- Carries a butterfly valve's disc and turns it through 90°. Heights are from the pipe's axis.
- Bushes: 18 mm bore, from 54.5 to 71.5 mm above and below. The lower hole is closed at −76 mm.
- Disc hub: 18 mm bore, from −45.5 to 45.5 mm, with 6 mm cross holes at −18, 0 and 18 mm for driving pins.
- Graphite packing: 18 mm bore, from 123 to 139 mm. Packing and gland slip on from above once the stem is in.
- Yoke flange: 19 mm hole, underside at 191.5 mm. Pressure must not blow the stem out, even if the pins fail.
- Coupling: 14 mm square socket, from 200 to 215.5 mm, with two of its sides parallel to the disc's pins.
- Loads: 6 kN at each bush; 140 N m, and an estimated 235 N m if the drive stalls.
- Water, steam or oil, 16 bar cold, up to 200 °C.
- 3,000 a year.

The square is the weakest place. At a stall it sees 235,000 / (0.208 × 13.94³) = 420 MPa of shear. Annealed 316 would yield there even at 140 N m, with 250 MPa. Aged 17-4PH holds, and resists the fluids.

Pressure bends the stem at the hub's end, 17.5 mm from the middle of each bush: 6 kN × 17.5 mm = 105 N m, or 185 MPa.

It is turned from bar and ground to 17.95 mm, which leaves 0.05 mm in the bushes. The square's corners stay within that diameter, so packing and gland slide over them.

Three cross holes share the torque. At a stall each pin sees 235,000 / (3 × 17.95 × 28.3) = 154 MPa; a single pin would see 460.

A groove 17 mm in diameter, from 189.5 mm up, takes a circlip just under the yoke's flange, which catches the stem if the pins fail. The lower end stops 2 mm short of the hole's floor.

The part in CadQuery (millimetres):

```python
"""Stem."""

import cadquery as cq

FLANGE_Z = 142.5
PIN_D = 6
PINS = (-18, 0, 18)
STEM_D, STEM_PLAY, STEM_END, STEM_SQUARE = 18, 0.05, -74, 14
YOKE_H = 57
YOKE_T = 8
STEM_GROOVE, STEM_CLIP_Z = (17, 1.3), FLANGE_Z + YOKE_H - YOKE_T - 2  # DIN 471 for 18: under the yoke's flange it stops a blow-out
COUPLING_L = 15.5
SLIP = 0.06
SQUARE_Z = FLANGE_Z + YOKE_H + 0.5


def groove(z, size, d):
    """The four corners of a groove (diameter, width) that starts at z on a shaft of d."""
    return [(d / 2, z), (size[0] / 2, z), (size[0] / 2, z + size[1]), (d / 2, z + size[1])]


d, top = STEM_D - STEM_PLAY, SQUARE_Z + COUPLING_L

stem = (
    cq.Workplane("XZ")
    .polyline([(0, STEM_END), (d / 2 - 1, STEM_END), (d / 2, STEM_END + 1), *groove(STEM_CLIP_Z, STEM_GROOVE, d),
               (d / 2, top - 1), (d / 2 - 1, top), (0, top)])
    .close()
    .revolve(360, (0, 0, 0), (0, 1, 0))
)

around_square = (
    cq.Workplane("XY", origin=(0, 0, SQUARE_Z))
    .circle(STEM_D)
    .rect(STEM_SQUARE - SLIP, STEM_SQUARE - SLIP)
    .extrude(COUPLING_L)
)

pin_holes = (
    cq.Workplane("YZ")
    .pushPoints([(0, z) for z in PINS])
    .circle(PIN_D / 2)
    .extrude(STEM_D / 2, both=True)
)

result = stem.cut(around_square).cut(pin_holes)
```
